A small robot measures its travel by counting light pulses at a gear shaft. We need the part on that shaft which breaks the beam. One turn of the shaft moves the robot 2.8 mm, and each pulse should stand for 0.3 mm or less.

Positions are from the shoulder at the foot of the shaft's stub:

- stub 3.6 mm across, with a flat 1.5 mm from its axis, 2.2 mm long;
- optical sensor with a 3 mm gap, centred 0.65 mm above the shoulder; its jaws reach to 4.5 mm from the axis, and the gap's floor is at 8.1 mm;
- a neighbouring pinion's teeth come to 7.4 mm from the axis;
- a large gear turns 0.5 mm below the shoulder;
- a housing wall lies 2.35 mm above it.

The shaft runs at 2,000 rpm, in grease. The part must not slip on it. Quantity: 120,000 a year.

2.8 mm a turn at 0.3 mm a pulse asks for at least ten pulses. Twelve slots give 0.23 mm.

The disc is 14 mm across, which clears the neighbouring pinion by 0.4 mm and dips 2.5 mm into the sensor. The slots are 1.2 mm wide, open at the rim, and start 4.6 mm from the axis, so they cover all but 0.1 mm of the jaws' reach. At 1.3 mm thick the disc keeps 0.85 mm from either jaw.

Black acetal blocks the light and stands the grease. Moulding forms all the slots and the bore at once, with no burrs to clear.

The D-shaped bore is 0.09 mm smaller than the stub. The press fit holds the disc along the shaft, and the flat keeps it from turning. A hub 5.8 mm across makes the grip 2 mm long instead of 1.3 and stays under the wall. The face toward the large gear is flat.

The model, in CadQuery:

```python
"""Encoder disc."""

import cadquery as cq

PINION_END = [23.4, 25.65, 29.15]
GEAR_END = [25.6, 25.85, 29.35, 29.35]
GEAR_HUB_D = 3.6
DISC_D, DISC_T, DISC_SLOTS, DISC_SLOT_W, DISC_SLOT_R, DISC_FLAT, DISC_PRESS = 14, 1.3, 12, 1.2, 4.6, 1.5, 0.09


def disc_seat(grow, length):
    """The stub with a flat that carries the encoder disc."""
    flat = (
        cq.Workplane("XY")
        .box(2, 5, length, centered=(False, True, False))
        .translate((DISC_FLAT + grow / 2, 0, 0))
    )
    return cq.Workplane("XY").circle((GEAR_HUB_D + grow) / 2).extrude(length).cut(flat)


slots = (
    cq.Workplane("XY")
    .polarArray(DISC_SLOT_R + DISC_D / 4, 0, 360, DISC_SLOTS)
    .rect(DISC_D / 2, DISC_SLOT_W)
    .extrude(DISC_T)
)
hub = cq.Workplane("XY").circle(GEAR_HUB_D / 2 + 1.1).extrude(GEAR_END[0] - PINION_END[0] - 0.2)

disc = (
    cq.Workplane("XY")
    .circle(DISC_D / 2)
    .extrude(DISC_T)
    .cut(slots)
    .union(hub)
    .cut(disc_seat(-DISC_PRESS, 3))
)

result = disc
```
